Cables rise through the middle of a robot's turning base, past gears that run in oil. We need the fixed wall between the two.

Heights are from the underside of the fixed plate that carries it. This plate is 20 thick and has a 77 mm bore. Above it a gear with a 90 mm bore spins round your part. The oil room's roof turns with the column, at up to 123°/s; its shaft seal, for a shaft of 80, sits between 189 and 199. Above the seal the roof has an 84 mm hole up to 218, where an open floor begins that may collect dirt and spilled oil.

The cables need 64 mm clear. A push-in bush with a 70 mm spigot, 20 long, goes into each mouth. No oil may pass the plate. 2,000 a year.

What is asked for is a sleeve that seals at both ends: fixed in the plate, and running against a lip at the roof. The lip slides at less than 0.1 m/s, so plain steel is hard enough for its track, and I turn the part from S355 tube. The track is then plunge-ground to Ra 0.2 to 0.8, because the fine spiral that turning leaves would carry oil under the lip.

The lowest 20 mm are 77.09 across, a press fit of 0.09 in the plate's bore, which also holds the oil. Above that the tube steps to 79.95. The shoulder lands on the plate and sets the height without a gauge.

The 79.95 land runs on to a height of 222 and serves as the seal's track. It leaves 5 mm to the spinning gear and 2 mm in the roof's hole. The bore is 70 throughout for the two bushes, so the wall is 5 mm, and 3.5 in the press seat.

At 228 long, the tube stands 10 above the open floor, and what lies there cannot run down among the cables. 1.5 mm chamfers lead in the bushes.

The top 6 mm are a taper of 20° to the axis, which starts at 75.5 across and leads the seal's lip onto the track as roof and tube come together. A 1 mm chamfer would start at 77.95, where a seal for a shaft of 80 wants about 75.5, and could fold or cut the lip. The taper's edges are blended, and a flat rim of 1.25 mm is left between it and the bush's chamfer.

The part in build123d (millimetres):

```python
"""Cable tube."""

from collections import namedtuple
from build123d import *

Bore = namedtuple("Bore", "face d depth lead", defaults=(0.8,))  # lead: the chamfer at its mouth
Pad = namedtuple("Pad", "face d rise", defaults=(12,))  # a round face that is milled flat, and cleared so far above it
Notch = namedtuple("Notch", "face length")  # a 90 degree vee along the face's y
Profile = namedtuple("Profile", "outside inside", defaults=((),))  # (radius, z) with z rising


def steps(start, *lands, edge=0.5, bore=False):
    """A stepped shaft or bore from lands (diameter, end); every edge that looks toward an end has a lead-in."""
    way, points = -1 if bore else 1, []
    radii = [way * d / 2 for d, _ in lands]
    for k, (d, end) in enumerate(lands):
        a, b = (max(0, min(edge, d, (radii[k] - max(others, default=-999)) / 2)) for others in (radii[:k], radii[k + 1:]))
        points += [(d / 2 - way * a, start), (d / 2, start + a)] if a > 0.2 else [(d / 2, start)]
        points += [(d / 2, end - b), (d / 2 - way * b, end)] if b > 0.2 else [(d / 2, end)]
        start = end
    return tuple(points)


def bored(start, *lands, edge=0.5):
    return steps(start, *lands, edge=edge, bore=True)


PITCH = {3: 0.5, 4: 0.7, 5: 0.8, 6: 1, 8: 1.25, 10: 1.5, 12: 1.75, 14: 1.5, 16: 2, 18: 1.5, 24: 3, 27: 2, 48: 2, 64: 2, 75: 2}
CENTRE = ((0, 0),)
NOTCH_DEPTH = 1.5
TUBE_LENGTH = 228
TUBE_BORE = 70
TUBE_LEAD_IN = (75.5, 6)  # across at the top, long: 20 degrees to the axis, edges blended; it leads the seal's lip onto the track
CABLE_TUBE = Profile(steps(0, (77.09, 20), (79.95, TUBE_LENGTH), edge=1)[:-2]
                     + ((79.95 / 2, TUBE_LENGTH - TUBE_LEAD_IN[1]), (TUBE_LEAD_IN[0] / 2, TUBE_LENGTH)),
                     bored(0, (TUBE_BORE, TUBE_LENGTH), edge=1.5))
CUT = Mode.SUBTRACT


def outline(points, radius=0, face=Plane.XY):
    """A polygon with rounded corners."""
    turn = sum(a[0] * b[1] - a[1] * b[0] for a, b in zip(points, [*points[1:], points[0]]))
    with BuildSketch(face) as sketch:
        Polygon(*(points if turn > 0 else points[::-1]), align=None)
        if radius:
            fillet(sketch.vertices(), radius)
    return sketch.sketch


def spun(points):
    with BuildPart() as solid:
        revolve(outline(list(points), face=Plane.XZ), Axis.Z)
    return solid.part


def turn(profile):
    """Revolves a turned piece about z."""
    inside = profile.inside or ((0, profile.outside[0][1]), (0, profile.outside[-1][1]))
    revolve(outline([*profile.outside, *inside[::-1]], face=Plane.XZ), Axis.Z)


def before_reamer(d):
    return round(d - (0.2 if d <= 13 else 0.5), 1)


def cutter(feature):
    """The room that one machined feature takes, about z, with its face at z = 0."""
    if isinstance(feature, Notch):
        point, half = spun([(0, -NOTCH_DEPTH), (NOTCH_DEPTH + 0.5, 0.5), (0, 0.5)]), feature.length / 2
        with BuildPart() as vee:
            extrude(outline([(0, -NOTCH_DEPTH), (NOTCH_DEPTH + 0.5, 0.5), (-NOTCH_DEPTH - 0.5, 0.5)], face=Plane.XZ), half, both=True)
            add([Pos(0, y) * point for y in (-half, half)])
        return vee.part
    r = feature.d / 2
    if isinstance(feature, Pad):
        return spun([(0, 0), (r, 0), (r, feature.rise), (0, feature.rise)])
    floor = [(r, -feature.depth), (0, -feature.depth)]
    if isinstance(feature, Bore):
        return spun([(0, 0.2), *([(r + feature.lead + 0.2, 0.2), (r, -feature.lead)] if feature.lead else [(r, 0.2)]), *floor])
    if feature.kind == "tap":
        core, end = r - PITCH[feature.d] / 2, -feature.depth - 2 * PITCH[feature.d]
        floor = [(r, -feature.depth), (core, -feature.depth), (core, end), (0, end)]
    if feature.kind == "ream pointed":  # a 118 degree drill goes before the reamer
        core = before_reamer(feature.d) / 2
        floor = [(r, -feature.depth), (core, -feature.depth), (0, -feature.depth - 0.6 * core)]
    mouth = [(feature.sink[0] / 2, 0.5), (feature.sink[0] / 2, -feature.sink[1]), (r, -feature.sink[1])] if feature.sink else [(r, 0.5)]
    return spun([(0, 0.5), *mouth, *floor])


def machine(*features):
    """Cuts pads, bores, notches and hole patterns."""
    tools = [(feature, cutter(feature)) for feature in features]
    add([feature.face.location * Pos(*at) * tool for feature, tool in tools for at in (CENTRE if isinstance(feature, (Bore, Pad, Notch)) else feature.at)], mode=CUT)


def turned(profile, *features):
    with BuildPart() as piece:
        turn(profile)
        if features:
            machine(*features)
    return piece.part


result = turned(CABLE_TUBE)
```
